On top of a truck's sensor mast sits a small head. Its hood carries a navigation lidar above and an obstacle camera in front. The datum is the top edge of the mast's front face, at mid-width.

- Mast: 160 mm wide, 84 mm deep behind the datum, open at the top.
- Side walls of 3 mm sheet, 206 mm over their outer faces, are welded under the hood ahead of the mast.
- Lidar: level, its axis 4 mm behind the datum, on four M3 screws in a 70 mm square; its M12 plug drops through 27 mm behind the datum.
- Camera: looks forward and 45 degrees down from a point 24 mm ahead of the datum and 101 mm below it. It has two M3 screws 160 mm apart, with its M12 plug between them.
- Each sensor weighs under 0.5 kg.
- Cables run down inside the mast. The camera's enters it through a 20 mm hole in the mast's front face, 42 mm below the datum. 300 a year.

One strip of sheet can make the top, front and chin of this head, so I fold it from a single laser-cut blank: a level top, a right-angle bend to an upright front, then a 45-degree bend to a chin 62 mm long. The chin's slope aims the camera, so it needs no bracket.

The sheet is 3 mm S235. The sensors hardly load it; the M3 threads decide, as 3 mm gives them six turns and saves inserts. The inner bend radius is 5 mm.

The strip is 206 mm wide in front, to cover the side walls. Over the mast it narrows to 160 mm, so that it ends flush with the column and can be welded to it. The front stands 46 mm ahead of the mast, which makes room for the plugs behind the chin. Two 20 mm holes, one in the top and one in the chin, let an M12 plug through.

The model, in CadQuery:

```python
"""Head hood.

x runs to the truck's left, y to its back and z up from the floor, in mm.
The datum, the top edge of the mast's front face at mid-width, is at (0, -182, 1777).
"""

import math
import cadquery as cq


def sin(a):
    return math.sin(math.radians(a))


def cos(a):
    return math.cos(math.radians(a))


SIDES = (1, -1)  # the truck's left, then its right
X = (1, 0, 0)
BACK_Y = -88
MAST_W = 160
MAST_D = 84
MAST_Z = (790, 1777)
HEAD_W = 206
HEAD_FRONT = -228
HEAD_BROW = 1698
HEAD_T = 3
HEAD_R = 5
HEAD_TOP, CHIN_ANGLE, CHIN_L = MAST_Z[1] + HEAD_T, 45, 62
CHIN = cq.Plane(origin=(0, HEAD_FRONT, HEAD_BROW), xDir=X, normal=(0, -cos(CHIN_ANGLE), -sin(CHIN_ANGLE)))
PLUG_HOLE = 20
LIDAR_PLUG_Y = -155
CAMERA_SCREW_X = 80
LIDAR_Y = -178
LIDAR_SCREW = 35
BULKHEAD_T = 10
INNER_Y = BACK_Y - BULKHEAD_T
MAST_FRONT = INNER_Y - MAST_D

LIDAR_SCREWS = [(a * LIDAR_SCREW, LIDAR_Y + b * LIDAR_SCREW) for a in SIDES for b in SIDES]
CAMERA_SCREWS = [(s * CAMERA_SCREW_X, 0) for s in SIDES]


def head(inset):
    """The head's full width, so far inside the hood's skin."""
    top, front, brow = HEAD_TOP - inset, HEAD_FRONT + inset, HEAD_BROW + inset * math.tan(math.radians(CHIN_ANGLE / 2))
    chin = (HEAD_FRONT + CHIN_L * sin(CHIN_ANGLE) + inset * cos(CHIN_ANGLE), HEAD_BROW - CHIN_L * cos(CHIN_ANGLE) + inset * sin(CHIN_ANGLE))
    rise = HEAD_T - inset
    radius = HEAD_R + rise
    end = [(chin[0] + rise * cos(CHIN_ANGLE), chin[1] + rise * sin(CHIN_ANGLE))] if rise else []
    return (
        cq.Workplane("YZ")
        .polyline([(INNER_Y, top), (front, top), (front, brow), chin, *end, (INNER_Y, HEAD_TOP - 2 * HEAD_T)])
        .close()
        .extrude(HEAD_W / 2, both=True)
        .edges("|X and <Y")
        .fillet(radius)
    )


mast_windows = (
    cq.Workplane("XY", origin=(0, 0, HEAD_TOP))
    .pushPoints([(s * (MAST_W / 2 + HEAD_W) / 2, MAST_FRONT / 2) for s in SIDES])
    .rect(HEAD_W - MAST_W / 2, -MAST_FRONT)
    .extrude(-HEAD_T)
    .edges("|Z")
    .fillet(3)
)

lidar_holes = (
    cq.Workplane("XY", origin=(0, 0, HEAD_TOP))
    .pushPoints(LIDAR_SCREWS)
    .circle(3 / 2)
    .pushPoints([(0, LIDAR_PLUG_Y)])
    .circle(PLUG_HOLE / 2)
    .extrude(-HEAD_T)
)

camera_holes = (
    cq.Workplane(CHIN)
    .center(0, -CHIN_L / 2)
    .circle(PLUG_HOLE / 2)
    .pushPoints(CAMERA_SCREWS)
    .circle(3 / 2)
    .extrude(-HEAD_T)
)

result = head(0).cut(head(HEAD_T)).cut(mast_windows).cut(lidar_holes).cut(camera_holes)
```
